This tub closes the sides and belly of a drone's centre frame. It is raised from below onto the finished frame. Datum: underside of the lower plate, at its centre; x across, y aft.

- Lower plate 82 x 322 mm; the upper plate's top is 28 mm higher, and its 44 mm wide tail runs out aft.
- Arms: 16 mm tubes across, axes 14 mm up, y ±145.
- M3 screws from below: (±28.5, -132), (±33, -20), (±33, 38), (±33, 122). They also clamp a pod and a battery tray against this part, with 10 N of probe push and 0.69 kg of packs.
- M3 button heads under the plate: x ±20 and ±37, y ±134, ±145 and ±156; four more at (±15.25, ±15.25).
- Two circuit boards hang below, upper faces 5.6 mm down, on 2.2 mm screws: x ±3.75 and ±24.75, y 87 and 121.
- Light leads cross the sides at y -112, 7 and 21 mm up. Cooling air leaves aft.
- 40 a year.

The arms are already in place when it goes on, so each side opening is open at the top. The hull rises past the arms through 18 mm notches and past the light leads through 3 mm slots.

A tub about 101 x 331 x 30 mm with this many openings suits sintered nylon, and 40 a year need no mould. Walls are about 1.6 mm and the floor 2 mm. Only 7 mm of side wall remains under each arm notch, so the wall is thickened there over a length of 30 mm.

The floor lies between the plate and the parts below, and the eight screws squeeze it. The hanging weight of pod and tray goes past it, up the screws to the frame; the probe's push crosses it by friction, and when the drone stands on pod and tray, its weight presses through the floor at the screws. Holes of 6.6 mm let the bolt heads sink in, and the floor lies flat against the plate. Large windows pass leads and air.

Eight bosses reach 3.6 mm below the floor for the boards; their pilot holes run 5.6 mm deep. Five slots in the tail let the air out.

The model, in CadQuery:

```python
"""Hull. The tub that closes the sides of the frame and carries the power modules; it is raised from below.

The datum, the underside of the lower plate, lies at z = 66 (FLOOR_Z)."""

import math
import cadquery as cq

ROTOR_Y = 145
ARM_Z = 80
TUBE_D = 16
CLEAR_M3 = 3.2
HEAD_ROOM = 6.6
PILOT_22 = 1.7
PLATE_T, PLATE_X, PLATE_Y, TAIL_X, TAIL_Y = 3, 41, 161, 22, 192
CLAMP_H = 11
BOLT_Y = 11
ROOT_CLAMPS = (20, 37)
FLOOR_Z, DECK_Z = ARM_Z - CLAMP_H - PLATE_T, ARM_Z + CLAMP_H + PLATE_T
SPACER_PLACES = ((28.5, -132), (33, -20), (33, 38), (33, 122))
WALL = 1.6
SEAM = 0.3
LIGHT_LEAD_Y, LIGHT_LEAD_Z = -112, 7  # where the lights' leads enter the hull
HULL_WINDOWS = ((-27, 27, -124, 80), (-35, 35, -114, -28), (-35, 35, -12, 30), (-35, 35, 46, 80), (-35, 35, 94, 114))
AIR_SLOT, AIR_PITCH, AIR_SLOTS = (3.5, 14), 7, 5  # cooling air leaves at the tail
HULL_FOOT, HULL_TOP = ((43.5, -164), (44, -110), (44, 150), (43.5, 164)), ((44, -165.5), (50, -110), (50.5, 150), (46, 165))
HULL_CORNERS, BELLY_Z, DOUBLER = (8, 0, 0, 4), FLOOR_Z - 2, (30, 12)
MODULE_X = 14.25
MODULE_Y = 112
MODULE_Z = 60.4
MODULE_HOLES = ((-10.5, -25), (10.5, -25), (-10.5, 9), (10.5, 9))
SIDES = (1, -1)
SPACERS = [(s * x, y) for x, y in SPACER_PLACES for s in SIDES]
ROOT_BOLTS = [(s * x, e * ROTOR_Y + d * BOLT_Y) for e in (-1, 1) for s in SIDES for x in ROOT_CLAMPS for d in SIDES]
ROOT_KEYS = [(s * x, e * ROTOR_Y) for e in (-1, 1) for s in SIDES for x in ROOT_CLAMPS]
MODULE_BOSSES = [(s * MODULE_X - x, MODULE_Y + y) for s in SIDES for x, y in MODULE_HOLES]


def outline(points, z):
    """A closed outline at height z through (x, y, corner radius)."""
    wire = cq.Workplane("XY", origin=(0, 0, z))
    for k, (x, y, radius) in enumerate(points):
        here = cq.Vector(x, y)
        a, b = ((cq.Vector(*points[j % len(points)][:2]) - here).normalized() for j in (k - 1, k + 1))
        half = a.getAngle(b) / 2
        run = radius / math.tan(half)
        start, end = here + a * run, here + b * run
        wire = wire.lineTo(start.x, start.y) if k else wire.moveTo(start.x, start.y)
        if radius:
            middle = here + (a + b).normalized() * (radius / math.sin(half) - radius)
            wire = wire.threePointArc((middle.x, middle.y), (end.x, end.y))
    return wire.close().val()


def both_sides(half):
    """The points of one side, followed by their mirror images."""
    return [*half, *((-p[0], *p[1:]) for p in reversed(half))]


def slab(x0, x1, y0, y1, z0, z1):
    return cq.Workplane("XY").box(abs(x1 - x0), abs(y1 - y0), abs(z1 - z0)).translate(
        ((x0 + x1) / 2, (y0 + y1) / 2, (z0 + z1) / 2))


def rods(points, d, z0, z1):
    """Upright round bosses or holes from z0 to z1."""
    return cq.Workplane("XY", origin=(0, 0, z0)).pushPoints(points).circle(d / 2).extrude(z1 - z0)


def hull_plan(rows, z, inset=0):
    return outline(both_sides([(x - inset, y - math.copysign(inset, y), r - inset) if r else (x - inset, y, 0)
                               for (x, y), r in zip(rows, HULL_CORNERS)]), z)


def hull_loft(foot, top):
    return cq.Workplane(obj=cq.Solid.makeLoft([foot, top], True))


skin = hull_loft(hull_plan(HULL_FOOT, BELLY_Z), hull_plan(HULL_TOP, DECK_Z))
cavity = hull_loft(hull_plan(HULL_FOOT, FLOOR_Z, WALL - 0.2), hull_plan(HULL_TOP, DECK_Z, WALL))
for e in SIDES:
    y = e * ROTOR_Y
    for s in SIDES:  # the wall is doubled under each arm's notch
        cavity = cavity.cut(slab(s * (PLATE_X + 0.5), s * (HULL_TOP[2][0] + 1), y - DOUBLER[0] / 2, y + DOUBLER[0] / 2,
                                 FLOOR_Z, FLOOR_Z + DOUBLER[1]))
hull = skin.cut(cavity)

for e in SIDES:
    y = e * ROTOR_Y
    notch = slab(-60, 60, y - TUBE_D / 2 - 1, y + TUBE_D / 2 + 1, ARM_Z - TUBE_D / 2 - 1, DECK_Z + 20)
    hull = hull.cut(notch.edges("|X").fillet(TUBE_D / 2))
hull = hull.cut(slab(-TAIL_X - 4, TAIL_X + 4, PLATE_Y, TAIL_Y, DECK_Z - PLATE_T - SEAM, DECK_Z))
for w in HULL_WINDOWS:
    hull = hull.cut(slab(*w, BELLY_Z, FLOOR_Z).edges("|Z").fillet(4))

hull = (
    hull.union(rods(MODULE_BOSSES, 5.2, MODULE_Z, BELLY_Z))
    .cut(rods(MODULE_BOSSES, PILOT_22, MODULE_Z, FLOOR_Z))
    .cut(rods([*ROOT_BOLTS, *ROOT_KEYS], HEAD_ROOM, BELLY_Z, FLOOR_Z))
    .cut(rods(SPACERS, CLEAR_M3 + 0.2, BELLY_Z, FLOOR_Z))
)

# the lights' leads lie in open slots, so that the hull comes off without them
slot = slab(-60, 60, LIGHT_LEAD_Y - 1.5, LIGHT_LEAD_Y + 1.5, ARM_Z - LIGHT_LEAD_Z - 1.5, DECK_Z + 5)
hull = hull.cut(slot.edges("|X").fillet(1.4))

outlet = (
    cq.Workplane("XZ", origin=(0, HULL_FOOT[3][1], ARM_Z - 2))
    .rarray(AIR_PITCH, 1, AIR_SLOTS, 1)
    .slot2D(AIR_SLOT[1], AIR_SLOT[0], 90)
    .extrude(3, both=True)
)
result = hull.cut(outlet)
```
